- The right side plate of a wheelchair's lifting carriage: it joins lift arm, actuator, back and armrest. Positions are from the hub axis, forward (F), rearward (R) and up.
- Hub pin: 16 mm, pressed, at 0.
- Levelling pins: 14 mm, at F12.1, up 21.3 and R12.1, down 21.3; up to 4.7 kN each, in opposite directions.
- Actuator pin: 14 mm, at R12, up 160; 1 kN.
- Back pivot: 12 mm spigot entering 5.5 mm from inside, held by an M8 screw, at F14, up 163.
- Gas spring pin: 10 mm, at F292, up 157. It grips 12.7 mm of plate; its head is 16 x 2.5 mm.
- Armrest: an 8 mm base plate at up 183, with M5 threads at F150, F380 and F425. 500 N down at F279.
- The lift arm runs 1 mm outside the outer face.
- 150 a year.

All the pins lie in one plane, so this is a flat plate: 15.88 mm 6061, cut by laser, with its pin seats reamed and milled afterwards. The thickness gives the pressed hub pin its length, and keeps the mean pressure under the levelling pins, which reach 15 mm into it, at 4,700/(14 × 15) = 22 MPa.

The armrest beam is 37 mm deep. At its root 500 N on a 232 mm lever makes 116 N m. Windows leave chords of 7 and 8 mm there, and with their own bending they see about 115 MPa, half of yield. In front the beam thins to a 7 mm tongue, where the armrest's base plate shares the load.

The gas spring's pin grips only 12.7 mm, so its head sits in a recess 3.2 mm deep, 0.7 mm under the face. The lift arm passes lower down and never reaches it. The seats on the two faces make the plate handed. Its edges have 1 mm chamfers, since hands reach them.

The part in FreeCAD (millimetres):

```python
"""Right carrier: drawn as the left one, with x rearward and y up from the hub axis and z outward from the inner face, then mirrored, so that y points down."""

import math

import FreeCAD as App
import Part
from FreeCAD import Vector

PLATE_12 = 12.7
PLATE_16 = 15.88
EDGE, LEAD_IN = 1, 0.4  # chamfers round the plate's edges, and at the mouths of fits
HUB_R = 38
PIVOT_D = 16
REAR_CRANK = (25, 112)
CRANK_ROOT = 14
ECCENTRIC = 0.5
LEAN = 7.5
CARRIER_T = PLATE_16
CARRIER_TOP = 183
CARRIER_BEAM_Z = 146
CARRIER_TIP = -444
CARRIER_TIP_T = 7
ROD_PIN = (12, 160)
RECLINE = (-14, 163)
RECLINE_SPIGOT = 12
ROD_ROOT = 14
PIN_SEAT = 6
STRUT_ANCHOR = (-292, 157)
STRUT_PIN_D = 10
STRUT_PIN_HEAD = (16, 2.5)
PAD_SCREWS = (-150, -380, -425)
CARRIER_CHORD = 8
CLEAR = {3: 3.4, 4: 4.5, 5: 5.5, 6: 6.6, 8: 9}
NY = Vector(0, -1, 0)
PZ = Vector(0, 0, 1)
NZ = Vector(0, 0, -1)


def polar(r, angle, start=(0, 0)):
    return (start[0] + r * math.cos(math.radians(angle)), start[1] + r * math.sin(math.radians(angle)))


def heading(a, b):
    return math.degrees(math.atan2(b[1] - a[1], b[0] - a[0]))


LEVEL_SIDES = {"Level link": 1, "Lower level link": -1}
ECCENTRIC_ROOTS = [polar(way * (REAR_CRANK[0] - ECCENTRIC), REAR_CRANK[1] + LEAN) for way in LEVEL_SIDES.values()]


def closed(arcs):
    """A face from (start, middle, end) arcs, joined by straight lines."""
    edges = []
    for (a, m, b), after in zip(arcs, arcs[1:] + arcs[:1]):
        edges.append(Part.Arc(Vector(*a), Vector(*m), Vector(*b)).toShape())
        if math.dist(b, after[0]) > 1e-6:
            edges.append(Part.makeLine(Vector(*b), Vector(*after[0])))
    return Part.Face(Part.Wire(edges))


def corner_arcs(corners):
    """The (start, middle, end) arcs at the corners of a polygon of (x, y, corner radius)."""
    arcs = []
    for before, here, after in zip(corners[-1:] + corners[:-1], corners, corners[1:] + corners[:1]):
        r, come = here[2], heading(before, here)
        turn = (heading(here, after) - come + 180) % 360 - 180
        side = math.copysign(90, turn)
        start = polar(-r * math.tan(math.radians(abs(turn) / 2)), come, here)
        centre = polar(r, come + side, start)
        arcs.append((start, polar(r, come - side + turn / 2, centre), polar(r, come - side + turn, centre)))
    return arcs


def rounded(corners):
    """A polygon of (x, y, corner radius)."""
    return closed(corner_arcs(corners))


def window(x0, x1, y0, y1, r):
    return rounded([(x0, y0, r), (x1, y0, r), (x1, y1, r), (x0, y1, r)])


def plain(at, way, d, depth):
    return Part.makeCylinder(d / 2, depth, Vector(*at), way)


def reamed(at, way, d, depth):
    """A fit, with a lead-in at its mouth."""
    mouth = Part.makeCone(d / 2 + LEAD_IN, d / 2, LEAD_IN, Vector(*at), way)
    return mouth.fuse(plain(Vector(*at) + way * LEAD_IN, way, d, depth - LEAD_IN))


CARRIER_HOLES = [
    reamed((0, 0, 0), PZ, PIVOT_D, CARRIER_T),
    *[reamed((*root, CARRIER_T), NZ, CRANK_ROOT, CARRIER_T) for root in ECCENTRIC_ROOTS],
    reamed((*STRUT_ANCHOR, 0), PZ, STRUT_PIN_D, CARRIER_T),
    plain((*STRUT_ANCHOR, CARRIER_T), NZ, STRUT_PIN_HEAD[0] + 0.6, CARRIER_T - PLATE_12),
    reamed((*ROD_PIN, CARRIER_T), NZ, ROD_ROOT, CARRIER_T),
    plain((*RECLINE, CARRIER_T), NZ, CLEAR[8], CARRIER_T),
    reamed((*RECLINE, 0), PZ, RECLINE_SPIGOT, PIN_SEAT),
    *[plain((x, CARRIER_TOP, CARRIER_T / 2), NY, CLEAR[5], depth)
      for x, depth in zip(PAD_SCREWS, (CARRIER_TOP - CARRIER_BEAM_Z, CARRIER_TIP_T, CARRIER_TIP_T))],
]
TIP_Z = CARRIER_TOP - CARRIER_TIP_T


def carrier_blank():
    r, low, high = HUB_R, CARRIER_BEAM_Z + 7, CARRIER_TOP - CARRIER_CHORD
    boss_rear, boss_top = (c + STRUT_PIN_HEAD[0] / 2 + 3.5 for c in STRUT_ANCHOR)  # round the gas spring's pin
    arcs = corner_arcs([(-r, -r, r), (r, -r, r), (r, CARRIER_TOP, 22), (CARRIER_TIP, CARRIER_TOP, 2),
                        (CARRIER_TIP, TIP_Z, 2), (-336, TIP_Z, 8), (-308, CARRIER_BEAM_Z, 16),
                        (-47, CARRIER_BEAM_Z, 14), (-r, 60, 100)])
    arcs[:2] = [((-r, 0), (0, -r), (r, 0))]  # one half circle round the hub
    openings = [window(-140, -47, low, high, 7), window(-226, -160, low, high, 7),
                rounded([(-238, low, 7), (-238, high, 7), (-324, high, 2), (-318, boss_top, 3),
                         (boss_rear, boss_top, 9), (boss_rear, low, 5)]),
                window(-29, 9, 100, 136, 7), window(-14, 22, 52, 86, 7)]
    blank = closed(arcs).extrude(PZ * CARRIER_T)
    for opening in openings:
        blank = blank.cut(opening.extrude(PZ * CARRIER_T))
    return blank


def make_left_carrier():
    piece = carrier_blank()
    # all edges of the two flat faces; the upright edges have their centres at half thickness
    rims = [e for e in piece.Edges if abs(e.CenterOfMass.z - CARRIER_T / 2) > 1]
    piece = piece.makeChamfer(EDGE, rims)
    for hole in CARRIER_HOLES:
        piece = piece.cut(hole)
    return piece


part = make_left_carrier()

result = part.mirror(Vector(0, 0, 0), Vector(0, 1, 0))
Part.show(result)
```
